The lifting column of a palletizing robot stands in a sunken well in a steel base, and this member carries one side of that well. Measured down from the underside of the base's 4 mm steel deck, which is 617 mm wide between its skirts, the well's 12 mm steel floor meets the member's inner side from 38 to 50 mm, over the middle 288 mm of its length. The worst load is 2.3 kN down at mid-length: 560 N m of tipping over the 290 mm between the well's two supports, plus a share of the weight. Any sag makes the arm lean 2 m higher up. Pallet truck forks pass 71 mm below the deck. The cell works indoors, and 100 members are needed a year.

Stiffness decides here, within a low space. I take square steel tube, 50 x 50 mm with a 4 mm wall, in S235, which welds to both deck and floor. Its underside is flush with the well's floor and leaves 21 mm over the forks.

Counted as a free beam without the deck's help, it sees 2,300 x 604 / 4 = 347 N m. With a section modulus of about 10,000 mm³ that is 35 MPa. It sags 0.20 mm; a 3 mm wall would sag about a quarter more.

The length is 604 mm, which leaves 6.5 mm to each skirt, so the tube slides in without fitting. Two square saw cuts are all the work. It has no holes, and it is coated together with the welded base.

The model, in build123d:

```python
"""Bearer."""

from functools import cache
from build123d import *

TUBE_WALL = 3
TUBE_R = 5
MEMBER = 50
MEMBER_L = 604
BEARER_WALL = 4


def box_tube(w, h, length, wall=TUBE_WALL):
    """Adds a steel tube along X, about the origin."""
    with BuildSketch(Plane.YZ) as section:
        RectangleRounded(w, h, TUBE_R)
        RectangleRounded(w - 2 * wall, h - 2 * wall, TUBE_R - wall, mode=Mode.SUBTRACT)
    extrude(section.sketch, length / 2, both=True)


@cache
def make_bearer():
    with BuildPart() as part:
        box_tube(MEMBER, MEMBER, MEMBER_L, BEARER_WALL)
    return part.part


result = make_bearer()
```
